Once the battery is in its bay, this part keeps it there, and comes off whenever the battery is changed.

Heights are from the ground; y is measured rearward from the back face of a sill bar. The sill is 12 high, from z 46 to 58, and has M5 threads at z 52, 60 mm each side of centre. The battery's end face is at y −5, its underside at z 70, and it is 200 wide. Rubber feet, 20 across and 6 thick, fit between battery and retainer and should be squeezed by 1 mm. A door closes behind, with its inside at y 5. The battery weighs 19 kg; allow 3 g rearward, 560 N. Stay at least 40 mm off the ground. 600 a year, dry.

With 5 mm between sill and door, a flat plate is the natural answer. I use 4 mm S235, laser-cut and zinc-plated, which leaves 1 mm to the door. For the same reason the two M5 screws are countersunk.

The plate is 160 wide and stands from z 44 to 100, so it laps the battery by 30 mm and gives the feet room at z 85. There 560 N bends it at the screw line: 560 × 33 × 6 / (138 × 16) = 50 MPa, with the countersinks taken off the width. The plate levers on the sill's lower edge, so each screw pulls 560 × 39 / 6 / 2 = 1,820 N, well within an M5.

The upper corners are rounded by 8 mm, the lower by 4.

CAD program (OpenSCAD, mm):

```openscad
// Battery retainer. Flat: x across, y up, z toward the door.

$fn = 96;

SKIRT = 44;
BATTERY_FLOOR_Z = 58;
SILL = [15, 12];
RETAINER_HALF = 80;
RETAINER_TOP = 100;
RETAINER_T = 4;
RETAINER_SCREW_X = 60;
CLEAR = 5.5;  // M5
SUNK = 2.24;  // a countersunk head's diameter over its thread's
SIDES = [1, -1];

SILL_Z = BATTERY_FLOOR_Z - SILL[1] / 2;
eps = 0.01;

module outline() {
    hull()
        for (s = SIDES) {
            translate([s * (RETAINER_HALF - 4), SKIRT + 4]) circle(r = 4);
            translate([s * (RETAINER_HALF - 8), RETAINER_TOP - 8]) circle(r = 8);
        }
}

// A through hole with a 90 degree countersink, its head flush with z = 0.
module countersunk_hole(r, head_r, depth) {
    rotate_extrude()
        polygon([
            [0, -depth - eps],
            [r, -depth - eps],
            [r, r - head_r],
            [head_r + eps, eps],
            [0, eps]
        ]);
}

difference() {
    linear_extrude(RETAINER_T) outline();
    for (s = SIDES)
        translate([s * RETAINER_SCREW_X, SILL_Z, RETAINER_T])
            countersunk_hole(CLEAR / 2, SUNK * 5 / 2, RETAINER_T);
}
```
